This is the replaceable working end of a screwdriver for watch screws.

- Screws: heads 0.9 mm across, slots 0.2 mm wide and 0.2 mm deep. The tip should bear on the slot's mouth, not its floor.
- Holder: a 0.85 mm bore, 7.0 mm deep to the start of a 118 degree cone, which stops the blade.
- A clamp screw with a 0.8 mm flat point presses from one side with about 150 N, centred 4.8 mm behind the holder's face. Users should be able to set the tip's edge in line with this screw.
- The trade's shanks are 0.78 to 0.80 mm; keep to that.
- Reach beyond the holder: at least 10 mm.
- Loads: 15 N mm of torque, with up to 30 N of end thrust.
- Damp hands, and tips are redressed on a stone.
- 10,000 a year, plus spares.

A tip this small needs hard steel that doesn't rust, so the blade is 420 stainless wire, hardened and then ground, because hardening bows thin wire. The shank is 0.79 mm.

Two 10 degree faces leave a 0.14 mm tip. It wedges in the slot's mouth 0.17 mm deep, just off the floor. At the mouth the blade can only be as thick as the slot, 0.2 mm, and is 0.76 mm wide. There 15 N mm gives 15 / (0.28 × 0.76 × 0.2²) = 1,760 MPa by the plain torsion sum, above the steel's shear yield of about 950. Some lasting twist must be expected, and tested.

Reach is 12 mm. Counted from the clamp, a free-tipped strut then buckles at 33 N; with 15 mm it would fail at 24 N.

A notch 0.1 mm deep and 2 mm long, centred 16.8 mm from the tip, gives the screw a flat 0.53 mm wide. That resists 150 × 0.26 = 39 N mm. It is square to the tip's edge, so the edge points at the screw.

The model, in OpenSCAD:

```openscad
// Blade. Along x from the tip; the wedge's faces look toward +z and -z, the notch toward +y.

$fn = 96;

BLADE_D = 0.79; // ground just under its nominal size
BLADE_OUT = 12;
WEDGE_ANGLE = 10; // each face
TIP_T = 0.14;
NOTCH_L = 2; // a flat that keys the blade; it faces the set screw when the tip's edge points at the screw
NOTCH_DEPTH = 0.1;
BORE_DEPTH = 7;
BLADE_L = BLADE_OUT + BORE_DEPTH;
NOTCH_FLOOR = BLADE_D / 2 - NOTCH_DEPTH;
SCREW_AT = 4.8;
NOTCH_AT = BLADE_OUT + SCREW_AT;
eps = 0.01;

module wedge() {
    top = (TIP_T + BLADE_D) / 2;
    rotate([90, 0, 0])
        linear_extrude(height = 2 * BLADE_D, center = true)
            polygon([
                [0, TIP_T / 2],
                [BLADE_D / 2 / tan(WEDGE_ANGLE), top],
                [-eps, top],
                [-eps, TIP_T / 2]
            ]);
}

module notch() {
    translate([NOTCH_AT - NOTCH_L / 2, NOTCH_FLOOR, -BLADE_D / 2])
        cube([NOTCH_L, BLADE_D, BLADE_D]);
}

module blade() {
    difference() {
        rotate([0, 90, 0])
            cylinder(d = BLADE_D, h = BLADE_L);
        wedge();
        mirror([0, 0, 1]) wedge();
        notch();
    }
}

blade();
```
